- Upper plate on one side of an underwater vehicle. It joins tube clamps, corner handles and the posts that carry thrusters and float.
- Datum: vehicle centre, x outboard, y fore and aft. Everything repeats at ±y, with M4 screws.
- Clamps below: (89, 75) and (99, 75).
- Clamp above: (55, 94). Post above: (90, 59).
- Handles below: (191, 152), (196, 161), (210, 133), (219, 138).
- Lamp or socket clamp: (108, 113) and (152, 113).
- Cable ties, through holes of the screws' size: one round the outboard edge by (99, 25), one over two 5 mm cables on top by (70.9, 92) and (84.3, 92).
- Thrusters blow down past it: keep a 75 mm circle open round (181, 73.5).
- Loads: 126 N of thrust on the post, up or down; 95 N lift at a corner, shared with a base plate below.
- One piece should serve both sides. Salt water; 120 a year.

Salt water, aluminium neighbours and modest loads suit phenolic laminate: it does not corrode, and it drives no corrosion in the metal bolted to it. At this volume a router cuts outline and holes from sheet.

The plate is 4 mm thick. A spine from x = 42 to 105 carries clamps and posts. Two arms, about 37 mm wide, run out to the handles and leave the thrusters' jets open between them.

The post's screws stand 16 mm from the clamps' screws along the spine, so a lift passes almost straight down. Half of 126 N over 16 mm gives 1.0 N m, or 7 MPa across the spine at the clamps' holes. If an arm took half of a corner lift as a plain cantilever, it would see about 60 MPa, against roughly 100 MPa for the laminate.

Fore and aft ends have the same holes, including those for cable ties, so the plate turned half round fits the other side.

The part in OpenSCAD (millimetres):

```openscad
/* Deck. */

$fn = 96;

DECK_T = 4;
DECK_IN = 42;
DECK_OUT = 105;
DECK_HALF = [[DECK_OUT, 77, 12], [191, 127, 16], [213, 119, 10], [231, 136, 7], [195, 172, 8], [76, 103, 12], [DECK_IN, 103, 5]];
CABLE_D = 5;
CRADLE_Y = 75;
YOKE_TOP_X = [89, 99];
SADDLE_Y = 94;
SADDLE_FOOT_X = 55;
UPRIGHT_X = 90;
UPRIGHT_SCREW_Y = 59;
CORNER_X = 186;
CORNER_Y = 128;
CORNER_ANGLE = 45;
HANDLE_SPLAY = 12;
HANDLE_APEX = -45;
HANDLE_SCREWS = [67, 77];
LIGHT_X = 130;
LIGHT_CLAMP_Y = 113;
LIGHT_SCREW_X = 22;
TIE_OFFSET = 1.6;
LEAD_PITCH = 5.2;
EDGE_TIE_X = 99;
EDGE_TIE_Y = 25;
DECK_TIE_X = 77.6;
DECK_TIE_Y = 92;
DECK_TIE_SPAN = LEAD_PITCH + CABLE_D;
CLEAR_M4 = 4.5;
SIDES = [1, -1];
eps = 0.01;

LIGHT_HOLES = [for (s = SIDES) [LIGHT_X + s * LIGHT_SCREW_X, LIGHT_CLAMP_Y]];
DECK_HOLES = concat(
    [for (x = YOKE_TOP_X) [x, CRADLE_Y]],
    [[SADDLE_FOOT_X, SADDLE_Y], [UPRIGHT_X, UPRIGHT_SCREW_Y]],
    LIGHT_HOLES,
    [[EDGE_TIE_X, EDGE_TIE_Y]],
    [for (i = SIDES) [DECK_TIE_X + i * (DECK_TIE_SPAN / 2 + TIE_OFFSET), DECK_TIE_Y]]
);

function xy(c) = [c[0], c[1]];
function unit(v) = v / norm(v);

// Points of the arc of radius r that rounds corner p between neighbours a and b.
function arc(a, p, b, r) =
    let (
        u = unit(a - p),
        v = unit(b - p),
        half = acos(u * v) / 2,
        centre = p + unit(u + v) * r / sin(half),
        from = p + u * r / tan(half) - centre,
        start = atan2(from[1], from[0]),
        sweep = (180 - 2 * half) * sign(v[0] * u[1] - v[1] * u[0]),
        steps = ceil($fn * abs(sweep) / 360)
    )
    [for (k = [0:steps]) centre + r * [cos(start + sweep * k / steps), sin(start + sweep * k / steps)]];

// A polygon through corners [x, y, radius].
module outline(corners) {
    n = len(corners);
    polygon([
        for (i = [0:n - 1])
            each arc(xy(corners[(i + n - 1) % n]), xy(corners[i]), xy(corners[(i + 1) % n]), corners[i][2])
    ]);
}

module screw_hole() {
    translate([0, 0, -eps])
        cylinder(d = CLEAR_M4, h = DECK_T + 2 * eps);
}

module handle_holes() {
    for (j = SIDES, s = SIDES, r = HANDLE_SCREWS)
        translate([CORNER_X, j * CORNER_Y, 0])
            rotate(j * CORNER_ANGLE)
                translate([HANDLE_APEX, 0, 0])
                    rotate(s * HANDLE_SPLAY)
                        translate([r, 0, 0])
                            screw_hole();
}

module deck() {
    difference() {
        linear_extrude(DECK_T)
            outline(concat(
                DECK_HALF,
                [for (i = [len(DECK_HALF) - 1:-1:0]) [DECK_HALF[i][0], -DECK_HALF[i][1], DECK_HALF[i][2]]]
            ));
        handle_holes();
        for (s = SIDES, p = DECK_HOLES)
            translate([p[0], s * p[1], 0])
                screw_hole();
    }
}

deck();
```
